A toy robot's eyes are red lamps behind a dark window in its face. The window pane is your part: red light must pass, but the board behind must not show when unlit.

Datum: the head's seam plane; x from the middle, heights from the floor. The opening's corners, taken 18.7 ahead of the seam, are (0, 229), (±5, 229.5), (±10, 231.5), (±13.7, 234.5), (±15.3, 249), (±6.5, 248) and (0, 244.5), with 0.8 radii. Its sides close in by 0.6° toward the front. The face wall is 2 mm thick; its skin stands 27 ahead of the seam at heights 228 to 238, 26 at 246 and 22.5 at 253, and curves back to the sides.

The pane goes in from behind. A mask then backs it with two 2.2 mm pegs at (±9.5, 235.5), which end 3.45 mm under the skin. Children will press on it. Quantity: 200,000 a year.

Smoked polycarbonate does both optical jobs: it passes the red lamps and hides the board. It also takes a child's thumb better than a brittle clear plastic. It is injection moulded.

The pane follows the curve of the face, 0.1 under the skin, and is 3.3 mm thick. Its back therefore lies 0.05 from the mask's pegs, which keep it from being pushed in. Its sides lean by the same 0.6° as the opening and leave a gap of about 0.09 all round.

A flange 1.3 mm thick runs about 1.4 past the lower edge, behind the wall, and stops the pane from falling out forwards. It also gives the gate a hidden place. The upper edge has no flange and relies on the close fit in the opening, which is the weaker side.

CAD program (FreeCAD, mm):

```python
"""Visor, drawn with the head's seam on XY: Y is the height above the floor, and Z points forward."""

import math
import FreeCAD as App
import Part
from FreeCAD import Vector


def both_sides(half):
    """An outline that is symmetric about x = 0, from its right half."""
    return (*half, *((-x, y) for x, y in reversed(half) if x))


def arch(*half):
    """A symmetric half section, from its corners between the seam and the middle."""
    return (*half, *((1 - x, z) for x, z in reversed(half) if x != 0.5))


WALL = 2
DRAFT, BOSS_DRAFT = 1, 0.6
# rows, shape, blend
HEAD = (
    ((217, -12, 12, 25, 13), (221, -16, 16, 27.5, 18), (228, -19.5, 19.5, 27, 22), (238, -21.5, 21.5, 27, 24), (246, -21, 21, 26, 22.5),
     (253, -18.5, 18.5, 22.5, 19), (258, -14.5, 14.5, 17.5, 14.5), (262, -8.5, 8.5, 10, 8.5), (263.5, -3, 3, 3.5, 3)),
    arch((0, 0), (0.01, 0.35), (0.12, 0.74), (0.35, 1)), 0.33)
VISOR = both_sides(((0, 229), (5, 229.5), (10, 231.5), (13.7, 234.5), (15.3, 249), (6.5, 248), (0, 244.5)))
VISOR_FLANGE, VISOR_FOOT = 1.3, 15.5


def slope(degrees):
    return math.tan(math.radians(degrees))


def outline(points, z=0, r=0, grow=0):
    """A polygon at height z, moved outward by grow, with corners of radius r."""
    corners = [Vector(x, y, z) for x, y in points]
    if sum(a.cross(b).z for a, b in zip(corners, corners[1:] + corners[:1])) < 0:
        corners.reverse()
    arcs = []
    for before, at, after in zip(corners[-1:] + corners[:-1], corners, corners[1:] + corners[:1]):
        into, away = (at - before).normalize(), (after - at).normalize()
        turn = math.atan2(into.cross(away).z, into.dot(away))
        out = Vector(into.y + away.y, -into.x - away.x, 0).normalize()
        tip, half = at + out * (grow / math.cos(turn / 2)), abs(turn) / 2
        bulge = out * math.copysign(r / math.cos(half) - r, -turn)
        reach = r * math.tan(half)
        arcs.append((tip - into * reach, tip + bulge, tip + away * reach) if r and half > 0.02 else (tip,))
    edges = []
    for arc, following in zip(arcs, arcs[1:] + arcs[:1]):
        if len(arc) > 1:
            edges.append(Part.Arc(*arc).toShape())
        edges.append(Part.makeLine(arc[-1], following[0]))
    return Part.Wire(edges)


def prism(points, z0, z1, r=0, grow=0, draft=DRAFT):
    """A polygon drawn from z0 to z1; it narrows on the way by the draft."""
    return Part.makeLoft([outline(points, z0, r, grow), outline(points, z1, r, grow - abs(z1 - z0) * slope(draft))], True, True)


def profile(rows):
    """Close rows on smooth curves that pass through the given ones without overshooting them."""
    given = [(y, -x0, x1, above, below) for y, x0, x1, above, below in rows]
    steps = [math.hypot(b[0] - a[0], max(abs(v - u) for u, v in zip(a[1:], b[1:]))) for a, b in zip(rows, rows[1:])]
    rates = [[(v - u) / h for u, v in zip(a, b)] for a, b, h in zip(given, given[1:], steps)]
    slopes = [rates[0], *([2 * p * q / (p + q) if p * q > 0 else 0 for p, q in zip(a, b)] for a, b in zip(rates, rates[1:])), rates[-1]]
    fine = []
    for k, h in enumerate(steps):
        for t in (i / 40 for i in range(40)):
            fine.append([(1 + 2 * t) * (1 - t) ** 2 * a + t * (1 - t) ** 2 * h * p + t * t * (3 - 2 * t) * b + t * t * (t - 1) * h * q
                         for a, b, p, q in zip(given[k], given[k + 1], slopes[k], slopes[k + 1])])
    return [*fine, list(given[-1])]


def between(table, keys, key):
    k = min(max(sum(1 for other in keys if other <= key), 1), len(keys) - 1)
    share = min(max((key - keys[k - 1]) / (keys[k] - keys[k - 1]), 0), 1)
    return [a + (b - a) * share for a, b in zip(table[k - 1], table[k])]


def sunk(form, depth):
    """Evenly spaced rows of the surface that lies depth under a form's skin (above it, if negative)."""
    fine = profile(form[0])
    heights, rows = [r[0] for r in fine], []
    low, high = heights[0] + depth, heights[-1] - depth
    for y in (low + (high - low) * k / 200 for k in range(201)):
        near = [[v - depth * math.cos(a) for v in between(fine, heights, y + depth * math.sin(a))[1:]]
                for a in (k * math.pi / 30 for k in range(-15, 16))]
        rows.append([y, *((min if depth > 0 else max)(column) for column in zip(*near))])
    run = [0]
    for a, b in zip(rows, rows[1:]):
        run.append(run[-1] + math.dist(a, b))
    count = min(max(round(run[-1] / 4), 14), 22)
    return [between(rows, run, run[-1] * k / count) for k in range(count + 1)]


def half_section(form, row, side, lean, past):
    """The curve of a form's half at one row; it starts and ends that far past the seam."""
    _, shape, blend = form
    y, left, right, high = *row[:3], row[3 if side > 0 else 4]
    corners = [Vector(-left + (left + right) * x, y + lean * high * z, high * z) for x, z in shape]
    first, last = (a + (a - b) * (past / b.z) for a, b in (corners[:2], corners[:-3:-1]))
    poles = [first, *(at + (near - at) * blend for a, at, b in zip(corners, corners[1:], corners[2:]) for near in (a, at, b)), last]
    knots = [float(k) for k in range(len(poles) - 2)]
    curve = Part.BSplineCurve()
    curve.buildFromPolesMultsKnots(poles, [4] + [1] * (len(knots) - 2) + [4], knots, False, 3)
    return Part.Wire([curve.toShape(), Part.makeLine(last, first)])


def leans(rows):
    return [slope(DRAFT) * (1 - 2 * (row[0] - rows[0][0]) / (rows[-1][0] - rows[0][0])) for row in rows]


def hull(form, side, depth=0):
    """One half of a form, standing on +Z and running a little past the seam; its ends lean by the draft."""
    rows = sunk(form, depth)
    sections = [half_section(form, row, side, lean, 2 + depth / 3 + abs(rows[0][0]) / 200) for row, lean in zip(rows, leans(rows))]
    return Part.makeLoft(sections, True, False, False, 8)


visor = hull(HEAD, 1, 0.1).common(prism(VISOR, VISOR_FOOT, 40, r=0.7, grow=-0.06, draft=BOSS_DRAFT))
flange = hull(HEAD, 1, WALL + 0.1).common(
    prism(both_sides((*VISOR[:3], (12.5, 233.5), (12, 240))), VISOR_FOOT, 40, r=1, grow=VISOR_FLANGE + 0.2))
visor = visor.fuse(flange).cut(hull(HEAD, 1, WALL + 1.4)).removeSplitter()

result = visor
Part.show(result)
```
